This piece is the fixed axle that carries one free wheel of a light drone. Distances are from the vehicle's middle, along the axle.

Its inner end stops against a ring-shaped wall at 39 mm, in a 10.03 mm bore that is 6 mm deep. A clamp of the same bore, 6 mm wide and centred on 74 mm, grips it. At the outer end, a metal stub that carries the wheel's bearings is glued in: its spigot is 8.1 mm in diameter and 14 mm long, and its collar must seat at 127 mm.

Loads, one at a time: 30 N upward at the wheel, 135 mm out, or 20 N sideways on the wheel's rim at 125 mm radius. Vehicles get crashed, so spares must be cheap. Indoors and dry. Twenty a year.

Stock tube already has the right form, so I saw it from ground phenolic tube of 10 x 8 mm and face it to 88 mm, the distance from the stop to the stub's collar.

The sideways knock governs: 20 N x 125 mm = 2.5 N m from the wheel to the clamp. At the clamp that gives 2500 / 58 = 43 MPa. The landing gives 30 MPa there.

A raw tube's bore strays by about 0.2 mm, too much for a bonded joint that has to hold the wheel true. The outer end is therefore reamed to 8.2 mm, which leaves 0.05 mm of glue all round the spigot. The seat is 15 mm deep, 1 mm more than the spigot, so the collar seats first. In that last millimetre the thinner wall sees 46 MPa, the highest bending stress, against about 100 MPa for the material.

The inner end has a 0.3 mm chamfer to enter the bores. The price of cheap tube is stiffness: the knock bends it enough to tilt the wheel by about 3°.

The model, in FreeCAD:

```python
"""Shaft. Its inner end lies on z = 0, which is 39 mm from the vehicle's middle, and z points outward to the wheel."""

import FreeCAD as App
import Part
from FreeCAD import Vector

LEAD_IN = 0.3
TRACK = 270
BEARING_W = 5
LAND_W = 1
HUB_W = 2 * BEARING_W + LAND_W
COLLAR_L = 2.5
STUB_SEAT, STUB_SEAT_L = 8.2, 15  # reamed in the shaft's end, since a tube's raw bore strays by 0.2
SHAFT_D, SHAFT_BORE = 10, 8
SOCKET_X = 42
CLAMP_T = 6
SHAFT_END_X = SOCKET_X - CLAMP_T / 2
SHAFT_L = (TRACK - HUB_W) / 2 - COLLAR_L - SHAFT_END_X

shaft = Part.makeCylinder(SHAFT_D / 2, SHAFT_L)
shaft = shaft.makeChamfer(LEAD_IN, [e for e in shaft.Edges if abs(e.CenterOfMass.z) < 1e-6])
shaft = shaft.cut(Part.makeCylinder(SHAFT_BORE / 2, SHAFT_L + 2, Vector(0, 0, -1)))
shaft = shaft.cut(Part.makeCylinder(STUB_SEAT / 2, STUB_SEAT_L + 1, Vector(0, 0, SHAFT_L - STUB_SEAT_L)))

result = shaft
Part.show(result)
```
